- Twelve a year, for the tilting joint of a robot's wrist.
- The vane divides a hydraulic chamber and passes the oil's push to the rotor.
- Chamber: bore 80 mm, rotor hub 35 mm, end plates 35 mm apart.
- The rotor is pocketed to a flat floor 8 mm from its axis; the pocket's corners have a 2.5 mm radius.
- A polyurethane frame of 2 × 2 mm section must seal all round, under the vane's foot too, squeezed by 10%.
- Pressure difference: up to 16 MPa from either side, which is 12.6 kN at a radius of 28.8 mm.
- Motion: 180° at 90°/s, in hydraulic oil.

I mill the vane in one piece with its foot from 42CrMo4, 23 mm thick. That thickness takes two rows of three M4 screws with the seal's groove between them: the 8 mm counterbores stop 2.5 mm from the middle, and the groove reaches 1.25 mm.

The vane's flanks leave the round hub 13.2 mm out from the axis, so the oil presses on 26.8 mm of vane beyond. There it bends the vane with 15.0 kN × 13.4 mm = 201 N·m. On the section left by the screw holes that is about 76 MPa.

The vane is 34.8 mm wide and rounded to a 39.9 mm radius, so it runs 0.1 mm clear of plates and bore. The groove is 2.5 mm wide, with its floor 1.8 mm from the chamber's walls, which squeezes the 2 mm frame by a tenth. The foot's flanks carry the torque and are finished to ±0.02 mm. Profiling on end gives both flanks in one set-up.

The model, in build123d:

```python
"""Pitch vane, drawn in its rotor's own frame: the rotor's axis is z and the vane points along +x, wherever the barrier lies."""

import math
from typing import NamedTuple
from build123d import *

PX = (1, 0, 0)
NX = (-1, 0, 0)
DOWN = (0, 0, -1)
CLEARANCE = {3: 3.4, 4: 4.5, 5: 5.5, 6: 6.6, 8: 9, 10: 11, 12: 13.5}  # ISO 273, medium
COUNTERBORE = {3: 6, 4: 8, 5: 10, 6: 11, 8: 15, 10: 18, 12: 20}
DRILL_POINT = 118


class RotarySeal(NamedTuple):
    """A hard, low-friction cap that slides on the shaft, over an O-ring that stands still, in an ISO 7425-2 groove."""

    width: float
    depth: float
    cap: float
    cord: float


LIGHT_SEAL, HEAVY_SEAL = RotarySeal(2.2, 2.45, 1, 1.78), RotarySeal(3.2, 3.75, 1.6, 2.62)
PRESS_FIT = 0.02  # k5 on a journal, N7 in a seat


class Bearing(NamedTuple):
    name: str
    bore: float
    outside: float
    width: float
    grams: float
    cage: float = 0  # how far a tapered bearing's cage stands out past the back of its cup
    room: float = 1  # left free on that side

    journal = property(lambda b: b.bore + PRESS_FIT)
    seat = property(lambda b: b.outside - PRESS_FIT)


NCF2914 = Bearing("cylindrical roller bearing NCF 2914, 70 x 100 x 19", 70, 100, 19, 480)
T32014 = Bearing("tapered roller bearing 32014, 70 x 110 x 25", 70, 110, 25, 840, 2, 5)
T32006 = Bearing("tapered roller bearing 32006, 30 x 55 x 17", 30, 55, 17, 170, 1.5, 3)


def point(place, *xyz):
    return tuple((place * Pos(*xyz)).position)


def way(place, *xyz):
    return tuple(((place * Pos(*xyz)).position - place.position).normalized())


class Drilling(NamedTuple):
    """A hole from `at` along `along`. depth is that of the full diameter; sink is a counterbore (diameter, depth)."""

    at: tuple
    along: tuple
    d: float
    depth: float
    through: bool = False
    thread: float = 0
    pitch: float = 0
    thread_depth: float = 0
    reamed: bool = False
    sink: tuple = (0, 0)

    def moved(self, place):
        return self._replace(at=point(place, *self.at), along=way(place, *self.along))


def clear(at, along, size, depth, sunk=0):
    return Drilling(at, along, CLEARANCE[size], depth, True, sink=(COUNTERBORE[size] if sunk else 0, sunk))


REAM_STOCK, REAM_RUN_ON, LEAD_IN = 0.1, 1, 0.4


def hole_cutter(hole):
    """The room that a drilled, tapped, reamed or counterbored hole takes."""
    steps = [(d / 2, depth) for d, depth in (hole.sink, (hole.thread, hole.thread_depth), (hole.d, hole.depth)) if d]
    if hole.reamed and not hole.through:
        steps.append(((hole.d - REAM_STOCK) / 2, hole.depth + REAM_RUN_ON))
    corners, reached = [(0, 0)], 0
    for radius, depth in steps:
        if depth > reached:
            corners, reached = corners + [(radius, reached), (radius, depth)], depth
    if hole.reamed:
        corners[1:2] = [(hole.d / 2 + LEAD_IN, 0), (hole.d / 2, LEAD_IN)]
    corners.append((0, reached + (0 if hole.through else corners[-1][0] / math.tan(math.radians(DRILL_POINT / 2)))))
    half = Face(Wire.make_polygon([(r, 0, z) for r, z in corners]))
    return Plane(hole.at, z_dir=hole.along) * Solid.revolve(half, 360, Axis.Z)


def drill(holes):
    """Takes holes out of the part that is being built."""
    if holes:
        add([hole_cutter(hole) for hole in holes], mode=Mode.SUBTRACT)


class Unit(NamedTuple):
    """A single-vane actuator about z, its middle at z = 0 and its barrier on +x."""

    bore: float
    hub: float
    width: float
    stator: float  # half the stator's length; the end plates' spigots fill it down to the width
    flange: float
    outside: float
    bolt_circle: float
    bearing: Bearing
    cord: float
    seal: float  # square section of the frames that seal vane and barrier
    vane: float  # its thickness
    floor: float  # of its pocket in the rotor, from the axis
    corner: float  # of that pocket
    vane_screw: tuple  # size, length, distance of the two rows from the seal, places along the axis
    barrier: float  # half its width
    dowel: tuple  # diameter, length, x, y
    travel: float  # each way, until the vane meets the barrier
    cover: tuple = ()  # a wrist unit's end plate: number of screws, angle of the first, their length, angle of the dowel
    boss: float = 0  # pilot on each end plate
    rotary: RotarySeal = LIGHT_SEAL

    face = property(lambda u: u.stator + u.flange)
    shoulder = property(lambda u: u.face + u.boss - u.bearing.width - (T32014.room if u.boss else 0))
    land = property(lambda u: u.shoulder - u.bearing.room)  # the plate is relieved under the bearing's inner ring and cage
    corner_floor = property(lambda u: u.width / 2 + CORNER_SEAL[1])
    running_width = property(lambda u: u.width - 2 * SIDE_PLAY)  # of vane and barrier
    groove_width = property(lambda u: 1.25 * u.seal)
    groove_depth = property(lambda u: (1 - SEAL_SQUEEZE) * u.seal)  # from the face that the seal presses on

    def torque(self, mpa):
        return round(mpa * self.width * (self.bore**2 - self.hub**2) / 8000)


LARGE = Unit(180, 80, 60, 40, 30, 230, 215, NCF2914, 3, 3, 54, 20, 5.5, (10, 60, 16.5, (-19, 0, 19)), 28, (12, 80, 66, 16), 130, boss=4, rotary=HEAVY_SEAL)
PITCH = Unit(80, 35, 35, 32.5, 19, 110, 95, T32006, 2, 2, 23, 8, 2.5, (4, 30, 6.5, (-11, 0, 11)), 19, (6, 45, 28, 8), 93, (10, 0, 25, 126))
SIDE_PLAY = 0.1
SEAL_SQUEEZE = 0.1
VANE_EDGE = 0.5
FLANK_PLAY = 0.05
CORNER_SEAL = (2, 2.5)
SHOE_D = 18
SHOE_POCKET = 4
SHOE_VENT = 8
SHOES = [(52, -15), (52, 15)]


def seal_outline(unit, foot):
    """A frame from x = foot to the bore and from plate to plate, larger all round by its squeeze."""
    window = (unit.bore / 2 - foot - 2 * unit.groove_depth, unit.width - 2 * unit.groove_depth)
    with BuildSketch() as side:
        with Locations(((unit.bore / 2 + foot) / 2, 0)):
            Rectangle(*[size + 2 * unit.seal for size in window])
            Rectangle(*window, mode=Mode.SUBTRACT)
    return side.sketch


def seal_groove(unit, foot):
    """Cuts the groove all round the vane or barrier that is being built."""
    extrude(Plane.XZ * seal_outline(unit, foot), unit.groove_width / 2, both=True, mode=Mode.SUBTRACT)


def vane_engagement(unit):
    return 1.5 * unit.vane_screw[0]


def vane_foot(unit, pocket=False):
    """The vane's foot, or its pocket in the rotor, as a face on the pocket's floor."""
    with BuildSketch(Plane.YZ.offset(unit.floor)) as sketch:
        RectangleRounded(*((unit.vane + 2 * FLANK_PLAY, unit.width) if pocket else (unit.vane, unit.running_width)), unit.corner)
    return sketch.sketch


def vane_outline(unit):
    with BuildSketch() as sketch:
        Circle(unit.bore / 2 - SIDE_PLAY)
        with Locations((unit.floor, 0)):
            Rectangle(unit.bore, unit.vane, align=(Align.MIN, Align.CENTER), mode=Mode.INTERSECT)
    return sketch.sketch


def vane_holes(unit):
    size, length, row, places = unit.vane_screw
    tall = unit.bore / 2 - unit.floor
    return [clear((unit.bore / 2, y, z), NX, size, tall, sunk=tall - length + vane_engagement(unit)) for y in (-row, row) for z in places]


def shoe_pocket(at):
    """A pocket for a braking shoe, open to the vane's flank; only the LARGE unit's vane has it."""
    with BuildSketch(Plane.XY.offset(LARGE.running_width / 2)) as top:
        with Locations(at):
            Circle(SHOE_D / 2 + SIDE_PLAY)
        with Locations((at[0], math.copysign(LARGE.vane / 2, at[1]))):
            SlotOverall(3 * SHOE_VENT, SHOE_VENT, rotation=90)
    return top.sketch


unit = PITCH

with BuildPart() as piece:
    extrude(vane_outline(unit), unit.running_width / 2, both=True)
    split(bisect_by=Plane.YZ.offset(unit.hub / 2), keep=Keep.TOP)
    chamfer(piece.edges().filter_by(Axis.X), VANE_EDGE)
    extrude(vane_foot(unit), unit.hub / 2 - unit.floor, dir=PX)
    seal_groove(unit, unit.floor)
    drill(vane_holes(unit))
    for at in SHOES if unit is LARGE else ():
        extrude(shoe_pocket(at), SHOE_POCKET, dir=DOWN, mode=Mode.SUBTRACT)

result = piece.part
```
